A yoke swings across the inside of a sheet-steel box. A hub in one wall carries and locates it; this part is the bearing in the opposite wall. Dimensions start at that wall's outside face.
- Wall: 1.5 thick, with a cut hole of 12.
- Yoke: its leg is 4 thick, its face 14 inside the wall's outside, with a 6.6 hole on the axis for an M6 bolt.
- The yoke is lowered into the box first, so this part has to enter from outside.
- The box is welded. The bearing must not locate the yoke endways, and must allow 2 mm of error either way.
- Travel is 35 degrees, dry, in indoor air.
- A 150 N yank, 161 mm from the handle's axis, comes back through the yoke's 138 mm arm as 150 x 161 / 138 = 175 N across the bearing.
- One per unit, 2,000 units a year.

Since the yoke is already in the box, the bearing is a headed sleeve that slides in from outside and is pulled against the yoke's leg by an M6 bolt through its 6.6 mm bore. It is turned from C360 brass, which runs dry on the steel edge.

The journal is 11.7 mm in the 12 mm hole. Pressure on the thin wall is 175 / (11.7 x 1.5) = 10 MPa. Between wall and yoke the sleeve also bends: 175 N x 13.25 mm / 141 mm³ = 16 MPa.

Its length is 16.5 mm, 2.5 more than the distance to the yoke. The 18 mm head therefore stands 2.5 mm off the wall, and an error in the welded box's width can't make it rub or pull the yoke sideways.

A 0.5 mm chamfer leads the inner end into the hole. The head is 2 mm thick.

The part in CadQuery (millimetres):

```python
"""Trunnion. z = 0 is the underside of the head, 2.5 outside the wall's outside face; +Z points out of the box."""

import cadquery as cq

CLEAR = {4: 4.5, 5: 5.5, 6: 6.6}  # clearance holes
BOX_W = 310
RUNNING = 0.3
YOKE_T = 4
YOKE_FAR_Y = 139
TRUNNION_D, TRUNNION_HEAD_D, TRUNNION_HEAD, END_PLAY = 12, 18, 2, 2.5  # the hub's wall alone locates the yoke
TRUNNION_L = BOX_W / 2 + END_PLAY - YOKE_FAR_Y - YOKE_T / 2

trunnion = (
    cq.Workplane("XY")
    .circle(TRUNNION_HEAD_D / 2)
    .extrude(TRUNNION_HEAD)
    .faces("<Z")
    .workplane()
    .circle((TRUNNION_D - RUNNING) / 2)
    .extrude(TRUNNION_L)
    .faces("<Z")
    .edges()
    .chamfer(0.5)
    .faces("<Z")
    .workplane()
    .hole(CLEAR[6])
)

result = trunnion
```
